- 100,000 a year: the plus contact for one AA cell in a toy transmitter's battery box.
- Datum: the cell's axis, and the back of the groove that holds the contact.
- Groove: 0.5 mm thick. It ends 5.5 mm above the axis, where it is 10.95 mm wide, and widens by 0.6° a side toward its open end below.
- A well 4.6 mm wide goes on above the groove's end, up to 8.8 mm above the axis. A lead 0.8 mm thick is joined there.
- A shoulder stands about 1.8 mm in front of the groove's back. It passes the cell's nub, 5.1 mm wide and 1.2 mm high, but stops the flat end of a reversed cell, which must stay dead.
- A spring at the other end pushes the cell on with 5.8 N. The current is about 30 mA.

The contact's height decides whether a reversed cell stays dead. It has to stand between the shoulder and the reach of a 1.2 mm nub. I emboss a button 0.7 mm high in 0.4 mm strip, so the nub bears 1.1 mm from the groove's back. A reversed cell stops about 0.7 mm short of it. The button is 3 mm wide on top, inside the nub's width, and rigid, because the spring is at the other end.

I stamp it from mild steel strip, which takes the embossing easily, and nickel plate it against rust. The plate is 11 × 11 mm, a light press in the groove's narrow end. Lower down the groove is wider, so a barb on each edge stands out 0.2 mm and bites there.

A tag 2.6 mm wide runs 3.2 mm up into the well, with a 1 mm hole for the lead. Its tip stays just below the well's top.

The model, in FreeCAD:

```python
"""Cell contact. The groove's back is z = 0 and the cell's axis is the z axis; the brief's "above" is +y, toward the tag."""

import FreeCAD as App
import Part
from FreeCAD import Vector

STRIP, CONTACT_WIDTH, CONTACT_HEIGHT, TAG_WIDTH, TAG_LENGTH, TAG_HOLE = 0.4, 11, 11, 2.6, 3.2, 1
BUTTON_CONTACT_D, BUTTON_CONTACT_HEIGHT = 3, 0.7  # the rigid plus contact
BARB = [(-2.5, 0), (-2.5, 0.2), (-0.5, 0)]  # along and out of each edge of a contact: it bites into the groove's side


def outline(points):
    """A polygon of strip."""
    corners = [Vector(x, y, 0) for x, y in points]
    return Part.Face(Part.makePolygon(corners + corners[:1])).extrude(Vector(0, 0, STRIP))


def panel(x0, x1, y0, y1, corner):
    """A rectangle of strip, its corners rounded."""
    box = Part.makeBox(x1 - x0, y1 - y0, STRIP, Vector(x0, y0, 0))
    upright = [e for e in box.Edges if e.BoundBox.ZLength > STRIP / 2]
    return box.makeFillet(corner, upright)


TAG_HOLE_Y = CONTACT_HEIGHT / 2 + TAG_LENGTH - 1.3

half, r, rise = CONTACT_WIDTH / 2, BUTTON_CONTACT_D / 2, BUTTON_CONTACT_HEIGHT
plate = panel(-half, half, -CONTACT_HEIGHT / 2, CONTACT_HEIGHT / 2, 0.5)
barbs = [outline([(side * (half + out), along) for along, out in BARB][::side]) for side in (-1, 1)]
tag = panel(-TAG_WIDTH / 2, TAG_WIDTH / 2, 0, CONTACT_HEIGHT / 2 + TAG_LENGTH, 0.5)
plate = plate.multiFuse(barbs + [tag]).removeSplitter()
plate = plate.cut(Part.makeCylinder(TAG_HOLE / 2, STRIP + 2, Vector(0, TAG_HOLE_Y, -1)))

plate = plate.fuse(Part.makeCone(r + rise, r, rise, Vector(0, 0, STRIP)))
plate = plate.cut(Part.makeCone(r + rise, r, rise))

result = plate.removeSplitter()
Part.show(result)
```
